Each jaw of a sorting grapple swings on a 25 mm pin, held at two places in the frame. We need the piece that carries the pin's bushes there, 1,200 a year.

The frame's side plate is 6 mm structural steel and stands from y = 78 to 84, measured along the pin from the grapple's middle. The jaw's lugs straddle it: one has its face at y = 60, the other at y = 100, with a 2 mm bronze washer lying against it. Two bronze bushes, 30 outside and 17 long, go in, and grease comes out of the pin between them. The plate ends 38 from the pin's axis.

When a stone blocks one jaw, one of these places takes 70 kN across the pin. The two on each pin must line up after the frame is finished.

A 30 mm bush set straight into the 6 mm plate would press on it with 70,000 / (30 × 6) = 390 MPa, above the yield of S355. A boss of 45 brings that down to 260 and leaves 15 of plate round it.

Between lug and washer there are 38 mm. The boss is 37 long, which leaves 0.5 at each end. Two bushes of 17 fit in with a gap of 3 between them, and the grease enters there.

It is turned from S355, the same as the plate, so it welds without trouble. The bore is turned small and brought to 30 only when the frame is welded, with the bosses bored in line; welding would pull finished bores out of true. A 0.5 chamfer at each end leads the bushes in.

The part in CadQuery (millimetres):

```python
"""Hinge boss, along z: z = 0 is its end toward the grapple's middle, at y = 60.5. The bore is drawn as finished in the welded frame; it is turned smaller."""

import cadquery as cq

BUSH_SEAT = 30
BREAK, LEAD_IN = 1, 0.5  # chamfers on the outer edges and in the bore
BOSS_D = 45
BOSS_L = 37

boss = cq.Workplane("XY").circle(BOSS_D / 2).extrude(BOSS_L).faces("<Z or >Z").edges().chamfer(BREAK)

result = (
    boss.faces(">Z")
    .workplane()
    .hole(BUSH_SEAT)
    .edges(cq.selectors.RadiusNthSelector(0))
    .chamfer(LEAD_IN)
)
```
